- Fixed half of a chamber door's latch: it holds the roller that the door's bolt slides behind.
- Datum: x = 0 at the roller's axis, positive away from the door; y = 0 at half height; z = 0 on the face of the post that carries the keeper, positive toward the operator.
- Post: x = -8 to 16, y = ±32, with M6 threads 12 deep at x = 7, y = ±25.
- Roller: 12 diameter, 20.6 long, axis at z = 20, on a 6 x 32 pin that must not work loose.
- Bolt: 19.8 wide, from z = 2 to 14. It enters from the door's side and reaches x = 4.
- The door's edge passes at x = -11.
- Loads: the bolt presses the roller outward with 440 N, and away from the door with up to 300 N.
- Yearly need: 60, one per machine.

The roller needs a cheek on each side and an open path for the bolt. I mill a block 32 wide with a 21 mm pocket, which leaves two 5.5 mm cheeks joined by a back wall. The pocket goes through the foot as well, because the bolt runs only 2 mm above the post and the foot is 4 thick. It ends 7 mm beyond the bolt's tip.

The pin's holes are 5.98, a light press fit, so the pin needs no clip.

Both loads together tip the keeper over the post's outer edge, 9 mm beyond the screws: (440 x 16 + 300 x 20)/9/2 = 0.72 kN on each. The foot bends between cheek and screw: 720 x 9/(35 x 4²/6) = 69 MPa, a third of 304's yield.

Stainless holds the pressed pin well and needs no coating where hands touch it. At 60 a year it is milled from bar, in three set-ups.

The model, in OpenSCAD:

```openscad
// Keeper. The roller's axis is at x = 39 here, so x is 39 more than in the brief; y and z are the same.

$fn = 96;

PIN_PRESS = 0.02;
CLEAR_6 = 6.6;
LATCH_H = 64;
LATCH_FOOT = 4;
LATCH_BODY = 32;
LATCH_SLOT = 20;
KEEPER_SCREW_X = 46;
LATCH_SCREW_Z = 25;
LATCH_PIN = 6;
BOLT_T = 12;
SLIDE_T = 2;
ROLLER_X = 39;
ROLLER_D = 12;
KEEPER_XS = [31, 55];
ROLLER_OUT = SLIDE_T + BOLT_T + ROLLER_D / 2;
LATCH_POCKET_R = 4.5;
KEEPER_POCKET_X = 50;
KEEPER_OUTLINE = [
    [KEEPER_XS[0], 0],
    [KEEPER_XS[1] + 20, 0],
    [KEEPER_XS[1] + 20, LATCH_FOOT],
    [KEEPER_XS[1] + 8, LATCH_FOOT, 6.5],
    [KEEPER_XS[1] + 3, ROLLER_OUT + 8, 10],
    [KEEPER_XS[0], ROLLER_OUT + 8, 7]
];
FOOT_BULGE = 14;
eps = 0.01;

function xy(p) = [p[0], p[1]];
function unit(v) = v / norm(v);

// The arc that rounds corner p, between its neighbours a and b.
function corner(a, p, b, r) =
    let (
        u = unit(a - p),
        v = unit(b - p),
        h = acos(u * v) / 2,
        c = p + unit(u + v) * r / sin(h),
        start = p + u * r / tan(h) - c,
        a0 = atan2(start[1], start[0]),
        sweep = sign(u[1] * v[0] - u[0] * v[1]) * (180 - 2 * h),
        n = ceil($fn * abs(sweep) / 360)
    )
    [for (i = [0 : n]) c + r * [cos(a0 + sweep * i / n), sin(a0 + sweep * i / n)]];

// A polygon; a third number rounds that corner.
module outline(points) {
    n = len(points);
    polygon([
        for (i = [0 : n - 1])
            let (p = points[i])
            each len(p) == 3
                ? corner(xy(points[(i + n - 1) % n]), xy(p), xy(points[(i + 1) % n]), p[2])
                : [p]
    ]);
}

// A rectangle with round corners, centred.
module rounded_rectangle(a, b, radius) {
    offset(r = radius)
        square([a - 2 * radius, b - 2 * radius], center = true);
}

// A rectangle whose far side bulges out in an arc.
module foot() {
    half = LATCH_H / 2;
    r = (half * half + FOOT_BULGE * FOOT_BULGE) / (2 * FOOT_BULGE);
    intersection() {
        translate([KEEPER_XS[1] + FOOT_BULGE - r, 0])
            circle(r, $fn = 360);
        translate([KEEPER_XS[0], -half])
            square([KEEPER_XS[1] - KEEPER_XS[0] + FOOT_BULGE + 1, LATCH_H]);
    }
}

module keeper() {
    difference() {
        union() {
            linear_extrude(LATCH_FOOT)
                foot();
            intersection() {
                rotate([90, 0, 0])
                    linear_extrude(LATCH_BODY, center = true)
                        outline(KEEPER_OUTLINE);
                linear_extrude(ROLLER_OUT + 8)
                    foot();
            }
        }

        translate([KEEPER_POCKET_X - 20, 0, -eps])
            linear_extrude(40)
                rounded_rectangle(40, LATCH_SLOT + 1, LATCH_POCKET_R);

        translate([ROLLER_X, 0, ROLLER_OUT])
            rotate([90, 0, 0])
                cylinder(d = LATCH_PIN - PIN_PRESS, h = LATCH_BODY + 2 * eps, center = true);

        for (s = [-1, 1])
            translate([KEEPER_SCREW_X, s * LATCH_SCREW_Z, -eps])
                cylinder(d = CLEAR_6, h = LATCH_FOOT + 2 * eps);
    }
}

keeper();
```
